The swinging holder of a 12 kV expulsion fuse needs an insulating body that joins its two live brass ends.

Heights run from the body's foot. Inside is a fibre liner, 17.8 mm outside and 308 mm long, starting level with the foot. The lower end fitting has a 23.2 mm socket from 0 to 25 mm. The upper one has the same socket from 275 to 306.2 mm. Their 250 mm spacing sets the latch, so they must seat positively. Both are bonded, and each has an M3 locking screw whose tip bears on the body.

After a fault the holder falls and is stopped by a hollowed tie of 12.5 mm radius, centred at 40 mm. The hinge pin is at −9 mm. We estimate a blow of 80 Nm at the tie. The arc's gas also presses on the liner from inside and leaves at both ends.

The holder hangs in sun and rain. Make 20,000 a year.

Insulation, bending strength and a firm hold on the liner are wanted together. Glass cloth wetted with epoxy is wound over the liner itself and cured, so no separate fitting of the two is needed. The ferrule seats are then turned, and the length between them is painted against the weather.

The tube is 24 mm outside and drawn 18 mm inside. Wound on the liner, it really starts at 17.8 mm, with no gap between them, so the sums here, made with 18 mm, err slightly to the safe side. At the tie the blow gives 80,000/928 = 86 MPa. The seats are thinner, at 23 mm, but the lower one ends nearer the hinge pin. There the moment is 80 × 34/49 = 56 Nm, and the stress 56,000/746 = 75 MPa.

Each seat ends in a 0.5 mm shoulder. The end fittings butt against these, 250 mm apart, so the glue does not decide the latch height. The tube is 306 mm long and stays 0.2 mm short of the upper socket's end, which lets that fitting reach its shoulder. The seats leave 0.1 mm all round for epoxy, and 0.5 mm chamfers lead them in.

The model, in FreeCAD:

```python
"""Fuse tube."""

import FreeCAD as App
import Part
from FreeCAD import Vector

TUBE_D = 24
TUBE_L = 306
SEAT_D = 23
SEAT_CHAMFER = 0.5
TUBE_BORE = 18
LOWER_L = 25
UPPER_Z = 275

seat = Part.makeCylinder(SEAT_D / 2, TUBE_L)
seat = seat.makeChamfer(SEAT_CHAMFER, [e for e in seat.Edges if isinstance(e.Curve, Part.Circle)])
tube = Part.makeCylinder(TUBE_D / 2, UPPER_Z - LOWER_L, Vector(0, 0, LOWER_L))
bore = Part.makeCylinder(TUBE_BORE / 2, TUBE_L + 2, Vector(0, 0, -1))

result = seat.fuse(tube).cut(bore).removeSplitter()
Part.show(result)
```
